The drone's electronics stand on a deck in the nose, under a hood that seals on the deck's rim with an 8 mm wide gasket. Datum: craft centreline, rotor centre, y aft.

- The body is 332 mm wide. The bumper's front is at y −385, with 45 mm corner radii. The spray tank begins at y −178.
- Rails under both edges: M4 nuts at x ±146, y −329 and −214.
- Power board, 6 mm above the deck's top, on standoffs 8 mm long from its underside: M3 screws at (±86, −266), (±56, −244) and (±85, −196).
- Leads to arms, generator and pump, with 10 mm plugs or 16 mm lugs, rise at x ±108 to ±121, y −272 to −198.
- Battery leads with lugs 16 mm wide, and thin leads, rise near y −271, x −28 to 33.

The leads are in place before the deck goes on. The flight controller has a barometer, so the sealed bay must breathe. The load is about 1.2 kg, doubled on landing. 150 a year.

The hood needs an unbroken flat rim, so the deck is a plain sheet without bends: 2 mm 5052, laser-cut. It follows the nose's outline and stops at y −182, 4 mm short of the spray tank. The load is light; over the 252 mm between the rails it causes only a few MPa.

The openings follow from the order of assembly. The deck is lowered over leads that already stand, with their plugs and lugs on, so each opening must pass the largest end and not just the cable. Two slots of 22 x 84 mm take the leads to arms, generator and pump, and one of 76 x 17 mm passes the 16 mm battery lugs. Split rubber entries close them afterwards. All three lie inside the gasket's track.

A 6 mm hole at (−70, −284) lets the bay breathe; a vent membrane covers it.

The six 4.2 mm holes hold press-in standoffs, so the power board can be screwed on from above with nothing to hold below.

The part in FreeCAD (millimetres):

```python
"""Front deck."""

import FreeCAD as App
import Part
from FreeCAD import Vector

BOTH = (-1, 1)
CLEAR = {3: 3.4, 4: 4.5, 5: 5.5, 6: 6.6, 8: 8.4}
BODY_X = 166
RAIL_W = 40
RAIL_X = BODY_X - RAIL_W / 2
PLATE = 2
NOSE_Y, NOSE_R, NOSE_REAR = -385, 45, -182
DECK_SCREWS_Y = (-329, -214)
LOOM_SLOT, PACK_SLOT = (115.5, -235, 22, 84), (2, -271, 76, 17)  # x, y and size of the sealed entries in the front deck
VENT_AT, VENT_D = (-70, -284), 6  # lets the sealed bay and its barometer breathe
HOOD_REAR_R = 20
POWER_Y = -227
POWER_SCREWS = [(a * x, y) for a in BOTH for x, y in ((86, -39), (56, -17), (85, 31))]


def round_corners(plate, y, radius):
    """Round the upright edges of the plate that stand at y."""
    edges = [e for e in plate.Edges
             if abs(e.CenterOfMass.z - PLATE / 2) < 1e-4 and abs(e.CenterOfMass.y - y) < 1e-4]
    return plate.makeFillet(radius, edges)


def loom_slot(side):
    return (side * LOOM_SLOT[0], *LOOM_SLOT[1:])


def slot(x, y, length, width):
    """A cutter with rounded corners, centred on (x, y)."""
    box = Part.makeBox(length, width, PLATE, Vector(x - length / 2, y - width / 2, 0))
    return box.makeFillet(4, [e for e in box.Edges if abs(e.CenterOfMass.z - PLATE / 2) < 1e-4])


def hole(x, y, radius):
    return Part.makeCylinder(radius, PLATE, Vector(x, y, 0))


deck = Part.makeBox(2 * BODY_X, NOSE_REAR - NOSE_Y, PLATE, Vector(-BODY_X, NOSE_Y, 0))
deck = round_corners(deck, NOSE_Y, NOSE_R)
deck = round_corners(deck, NOSE_REAR, HOOD_REAR_R)

cutters = [hole(a * RAIL_X, y, CLEAR[4] / 2) for a in BOTH for y in DECK_SCREWS_Y]
cutters += [hole(x, POWER_Y + y, 2.1) for x, y in POWER_SCREWS]  # clinch standoffs
cutters += [slot(*s) for s in (loom_slot(-1), loom_slot(1), PACK_SLOT)]
cutters.append(hole(*VENT_AT, VENT_D / 2))

result = deck.cut(cutters)
Part.show(result)
```
